An air-line oiler lifts its oil by a small pressure difference across this part. About 1.1 kPa is needed from 50 l/min of free air at 0.6 MPa, yet at 400 l/min the part must not choke the line.

It sits in a 9.5 mm bore against a shoulder, where the passage narrows to 7.8 mm downstream. A metal ring with a 6.5 mm bore holds it from upstream and leaves 1.3 mm of axial room. Oil drops in from the roof 5.5 mm behind the shoulder, and the air there should stay fast. Mineral oil mist, 5 to 50 °C, 200,000 a year.

A fixed hole would lose 64 times more pressure at 400 l/min than at 50, so the restriction has to open by itself. A tongue of nitrile rubber does that without a hinge or spring, and nitrile bears the oil. The flap is compression moulded in one piece.

The rim is 9.3 mm across and 1.5 mm thick, so the 1.3 mm gap squeezes it and seals it. Its throat matches the ring's 6.5 mm.

The tongue is 5.9 mm across and leaves a slit of 0.3 mm, about 4.8 mm² in all. If the tongue stayed flat, the air would pass it at some 25 m/s at 50 l/min, a velocity head of about 2.6 kPa. But the 0.8 mm thick tongue bends downstream on a root 3.6 mm wide. With rubber of 5 MPa modulus, 1.1 kPa would move its tip by about 1 mm if the root were held rigidly. But the root joins the rim only on a strip 0.55 mm deep, which yields too and adds some 0.6 mm. At 50 l/min the opening therefore settles at some 12.5 mm². With a discharge coefficient of 0.65 that gives only about 0.9 kPa, and about 0.8 kPa with rubber of 4 MPa, so the part as drawn misses the 1.1 kPa. A tongue 1 mm thick would only just reach it, as the strip stays as soft. Before the mould is cut, the tongue must be made 1 mm thick and its root 5 mm wide, which stiffens the strip as well and gives about 1.7 kPa, or 1.5 kPa with rubber of 4 MPa. At 400 l/min it should then cost some 10 to 15 kPa, about 2% of the line's pressure. These are estimates, so a trial flap has to be measured at both flows. As flow rises, it bends further. The root is at the bottom, so the tongue folds towards the floor and away from the oil hole in the roof.

CAD program (OpenSCAD, mm):

```openscad
// Flow flap. z = 0 lies on the shoulder; +Z points upstream, +Y to the roof.

$fn = 96;

// FLAP_D is the bore round the rim; MIST_D is the passage downstream, into which the tongue swings
FLAP_D = 9.5;
THROAT_D = 6.5;
MIST_D = 7.8;
FLAP_RIM = 1.5;
FLAP_T = 0.8;
TONGUE_D = 5.9;
TONGUE_ROOT = 3.6;

module rim() {
    linear_extrude(FLAP_RIM)
        difference() {
            circle(d = FLAP_D - 0.2);
            circle(d = THROAT_D);
        }
}

// the tongue, behind the throat
module tongue() {
    translate([0, 0, -FLAP_T])
        linear_extrude(FLAP_T)
            intersection() {
                union() {
                    circle(d = TONGUE_D);
                    translate([-TONGUE_ROOT / 2, -MIST_D])
                        square([TONGUE_ROOT, MIST_D]);
                }
                circle(r = MIST_D / 2 - 0.1);
            }
}

union() {
    rim();
    tongue();
}
```
